A camera lift is driven by a bronze worm wheel, which must slip on its shaft at 40 N m so that a snagged lift can fold. Design the hub between them; 200 a year.

Distances are along the shaft from the wheel's middle plane. The shaft is 15 mm, with a 5 mm cross hole at +13.5 for a spring pin. The wheel's supplier will bore it to any shape up to 40 mm across, from 0 to +9. On the minus side a 2 mm plate presses on the wheel at 0, out to a radius of 20.5; it must turn with the hub, and has two 3.1 mm holes, 13 mm either side of the axis, for 3 x 8 dowels. Behind it come a disc spring, 40 x 20.4 x 2.25, its rim against the plate, 3.15 high when free and 2.55 as fitted, giving 5.8 kN, and a lock nut M20 x 1, which ends at −10.5. Greased friction is about 0.1. The plate's face gives some 10 N m. There is room from −11 to +20. Allow for wear.

The plate gives 10 N m, and a second flat face would give only about as much again. A cone multiplies the spring's force: at a mean radius of 17.7 mm and a half angle of 20°, 5,800 x 0.1 x 0.0177/sin 20° = 30 N m. That makes up the 40. The angle is well above the friction angle of 6°, so the cone doesn't jam, and it centres the wheel.

The cone runs from +0.5 to +9.5. Its small end stands 0.5 mm behind the plate, so the wheel can wear that far up the cone before the plate touches the hub. But the spring is squeezed by only 0.6 mm, so each 0.1 mm of wear costs some 0.9 kN, or 6 N m: the nut must be reset to 40 N m as the wheel wears.

The dowels must allow the full 0.5 mm too. In holes 5.5 mm deep they would end flush with the new plate's back, and there the dished spring clears them by only 0.3 x 7/9.8 = 0.2 mm. Once plate and nut had followed the wear that far, the spring would press on the dowels instead of the plate. So the holes are reamed 6 mm deep: the dowels start 0.5 mm inside the plate's back, with 1.5 mm in the plate to turn it, and are flush with it only at full wear.

I turn cone, M20 x 1 thread and bore in one chucking from 42CrMo4 bar at 30 HRC, which needs no later hardening that could distort them. Under the thread 1.9 mm of wall remains, at about 58 MPa. A 28 mm collar takes the cross pin, which carries 40/0.015 = 2.7 kN at each side of the shaft.

The part in CadQuery (millimetres):

```python
"""Clutch hub. Pinned to the lift shaft; its cone centres the worm wheel, is driven by it, and ends short of the plate to leave room for wear"""

import math
import cadquery as cq

SIDES = (1, -1)
C3 = 0.3
C5 = 0.5
DOWEL_D = 3
WHEEL_PIN_Y = 13.5
CONE_D, CONE_L, CONE_ANGLE, CLUTCH_WEAR, CLUTCH_THREAD, CLUTCH_Y0, CLUTCH_Y1 = 32, 9, 20, 0.5, 20, -10.5, 18.5
CLUTCH_PLATE_T, CLUTCH_DOWEL_L, CLUTCH_DOWELS = 2, 8, [(0, s * 13) for s in SIDES]


def drill_size(d, depth):
    """Diameter and depth of the drilled hole: 1 deeper than a reamer."""
    return round(d - 0.2, 1), depth + 1


def clutch_cone(z):
    """The profile point (radius, z) of the clutch's cone at z from the worm wheel's middle."""
    return CONE_D / 2 + z * math.tan(math.radians(CONE_ANGLE)), z


bore, thread, collar = 15 / 2, CLUTCH_THREAD / 2, 28 / 2
wide, end = clutch_cone(CONE_L + CLUTCH_WEAR)
hub = (
    cq.Workplane("XZ")
    .polyline([
        (bore, CLUTCH_Y0 + C3),
        (bore + C3, CLUTCH_Y0),
        (thread - C5, CLUTCH_Y0),
        (thread, CLUTCH_Y0 + C5),
        (thread, CLUTCH_WEAR),
        clutch_cone(CLUTCH_WEAR),
        (wide, end),
        (wide, end + 1 - C3),
        (wide - C3, end + 1),
        (collar, end + 1),
        (collar, CLUTCH_Y1 - C5),
        (collar - C5, CLUTCH_Y1),
        (bore + C5, CLUTCH_Y1),
        (bore, CLUTCH_Y1 - C5),
    ])
    .close()
    .revolve(360, (0, 0, 0), (0, 1, 0))
)

depth = CLUTCH_DOWEL_L - CLUTCH_PLATE_T  # the dowels are flush with the plate's back only at full wear, so they stay clear of the spring
core, core_end = drill_size(DOWEL_D, depth)
point = core / 2 * math.tan(math.radians(20))
dowel_hole = (
    cq.Workplane("XZ")
    .polyline([
        (0, 0),
        (DOWEL_D / 2, 0),
        (DOWEL_D / 2, depth),
        (core / 2, depth),
        (core / 2, core_end),
        (0, core_end + point),
    ])
    .close()
    .revolve(360, (0, 0, 0), (0, 1, 0))
)
for x, y in CLUTCH_DOWELS:
    hub = hub.cut(dowel_hole.translate((x, y, CLUTCH_WEAR)))

pin_hole = cq.Workplane("YZ", origin=(0, 0, WHEEL_PIN_Y)).circle(5 / 2).extrude(15, both=True)
result = hub.cut(pin_hole)
```
